- Job: hang a survey drone's instrument coupling from four rubber dampers.
- Datum: the coupling's axis and its upper face, 42 mm across, which bolts against this part from below.
- Four M2.5 screws on a 15.2 mm square pass through into a metal bar on top, whose hub is 34 mm across. A cable needs an 11 mm way in the middle.
- The dampers' lower necks are centred 58.1 mm to either side, 50 mm ahead and behind, and 24 mm below the datum. Their axes lean outward by 35° going up.
- Each neck is 9 mm across and grips a 3.5 mm thickness between lips of 13 mm.
- A 2.7 kg instrument in a 3 g landing pulls down with 79 N, about 20 N a damper.
- Low mass helps the range. Rain and sun. 1,000 a year.

The coupling sits higher than the necks that carry it, so the shape is a small plate with four legs that run out and down. Glass-filled nylon makes it light and in one piece, and the mould's parting follows plate and legs.

The plate is a 46 mm disc, 3.5 mm thick, through which the coupling's screws pass. Four arms, 9 mm wide, leave it on the diagonals and turn into sloping struts of about 6 x 5 mm. The arms are weakest at the disc's edge: 20 N on a 54 mm lever gives 1,070 N·mm, or about 58 MPa, which the material bears in a rare hard landing.

Each strut ends in a 21 mm ring square to its damper. A bar joins front and rear rings on each side. The rings are moulded with small pilot holes and then drilled to 9 mm, because the rubber's lips need a square edge to hold on.

CAD program (FreeCAD, mm):

```python
"""Cradle. The coupling's axis stands at x = 0, y = -135, and its upper face lies at z = 221; z points up and -y ahead."""

import math
import FreeCAD as App
import Part
from FreeCAD import Vector

UP = Vector(0, 0, 1)
AFT = Vector(0, 1, 0)
SIDES = (-1, 1)
FINE_CLEAR = 2.7
MOUNT_Y, DAMPER_X, DAMPER_Z, DAMPER_DY, DAMPER_TILT = -135, 63, 204, 50, 35
DAMPER_H = 13.5
DAMPER_NECK = 9
PAD_D, PAD_T, PAD_PILOT = 21, 3.5, 6
STRUT_W = 6
STRUT_H = 5
CRADLE_Z, CRADLE_T, CRADLE_D, CRADLE_KNEE = 221, 3.5, 46, (32, 30)
COUPLING_SCREWS = [(sx * 7.6, sy * 7.6) for sx in SIDES for sy in SIDES]
POD_WAY_D = 11


def slope(degrees):
    return math.tan(math.radians(degrees))


def damper_placement(side, end, height=0):
    """A damper's frame: z along its axis, x toward the mount's middle."""
    turn = App.Rotation(AFT, side * DAMPER_TILT) * App.Rotation(UP, -end * 90)
    foot = Vector(side * DAMPER_X, MOUNT_Y + end * DAMPER_DY, DAMPER_Z)
    return App.Placement(foot + turn.multVec(UP) * height, turn)


PAD_HEIGHT = (DAMPER_H + PAD_T) / 2


def pad_point(side, end, height, inward, along=0):
    """In the middle plane of a damper's pad: toward the centre line, and toward the mount's middle."""
    return damper_placement(side, end, height).multVec(Vector(along, -side * end * inward, 0))


def pad(placement):
    """The ring that holds one end of a damper; rim and pilot hole lean both ways from the parting."""
    lean = PAD_T / 2 * slope(DAMPER_TILT + 2)
    profile = [(PAD_PILOT / 2, 0), (PAD_PILOT / 2 + lean, -PAD_T / 2), (PAD_D / 2 - lean, -PAD_T / 2),
               (PAD_D / 2, 0), (PAD_D / 2 - lean, PAD_T / 2), (PAD_PILOT / 2 + lean, PAD_T / 2)]
    points = [Vector(r, 0, z) for r, z in profile]
    section = Part.Face(Part.makePolygon(points + points[:1]))
    ring = section.revolve(Vector(0, 0, 0), UP, 360)
    return ring.transformed(placement.toMatrix())


def neck_holes(height):
    """Where the drill enters each pad, and its way: the lips need a square edge."""
    placements = [damper_placement(side, end, height + PAD_T / 2) for side in SIDES for end in SIDES]
    return [(p.Base, p.Rotation.multVec(Vector(0, 0, -1))) for p in placements]


def strut_edges(start, end):
    """The middle of either flank at a strut's two ends."""
    across = UP.cross(end - start)
    across = across * (STRUT_W / 2 / across.Length)
    return [(at - across, at + across) for at in (start, end)]


def strut(start, end):
    run = end - start
    half = UP * (STRUT_H / 2 * run.Length / math.hypot(run.x, run.y))
    sections = []
    for a, b in strut_edges(start, end):
        lean = (b - a) * 0.04
        sections.append(Part.makePolygon([a, a + lean - half, b - lean - half, b, b - lean + half, a + lean + half, a]))
    return Part.makeLoft(sections, True, True)


def cradle_struts():
    struts, z = [], CRADLE_Z + CRADLE_T / 2
    for side in SIDES:
        for end in SIDES:
            knee = Vector(side * CRADLE_KNEE[0], MOUNT_Y + end * CRADLE_KNEE[1], z)
            struts.append((knee, pad_point(side, end, -PAD_HEIGHT, 7.5, 3.5)))
        struts.append(tuple(pad_point(side, end, -PAD_HEIGHT, 0, 8) for end in SIDES))
    return struts


def slot(reach, width, thickness):
    """A bar along x with round ends, whose centres lie at reach on either side."""
    r = width / 2
    edges = [
        Part.LineSegment(Vector(-reach, -r, 0), Vector(reach, -r, 0)),
        Part.Arc(Vector(reach, -r, 0), Vector(reach + r, 0, 0), Vector(reach, r, 0)),
        Part.LineSegment(Vector(reach, r, 0), Vector(-reach, r, 0)),
        Part.Arc(Vector(-reach, r, 0), Vector(-reach - r, 0, 0), Vector(-reach, -r, 0)),
    ]
    return Part.Face(Part.Wire([e.toShape() for e in edges])).extrude(UP * thickness)


def cradle_moulding():
    centre = Vector(0, MOUNT_Y, CRADLE_Z)
    angle = math.degrees(math.atan2(CRADLE_KNEE[1], CRADLE_KNEE[0]))
    hub = Part.makeCylinder(CRADLE_D / 2, CRADLE_T)
    hub = hub.rotated(Vector(0, 0, 0), UP, angle).translated(centre)
    arm = slot(math.hypot(*CRADLE_KNEE), STRUT_W + 3, CRADLE_T)
    parts = [arm.rotated(Vector(0, 0, 0), UP, side * angle).translated(centre) for side in SIDES]
    for start, end in cradle_struts():
        parts.append(strut(start, end))
    for side in SIDES:
        for end in SIDES:
            parts.append(pad(damper_placement(side, end, -PAD_HEIGHT)))
    cradle = hub.multiFuse(parts).removeSplitter()

    # Nothing stands above the plate
    cradle = cradle.cut(Part.makeBox(200, 200, 20, Vector(-100, MOUNT_Y - 100, CRADLE_Z + CRADLE_T)))

    for x, y in COUPLING_SCREWS:
        cradle = cradle.cut(Part.makeCylinder((FINE_CLEAR + 0.2) / 2, CRADLE_T, centre + Vector(x, y, 0)))
    cradle = cradle.cut(Part.makeCylinder(POD_WAY_D / 2, CRADLE_T, centre))
    return cradle.removeSplitter()


frame = cradle_moulding()
height = -PAD_HEIGHT

for at, way in neck_holes(height):
    frame = frame.cut(Part.makeCylinder(DAMPER_NECK / 2, PAD_T, at, way))

result = frame.removeSplitter()
Part.show(result)
```
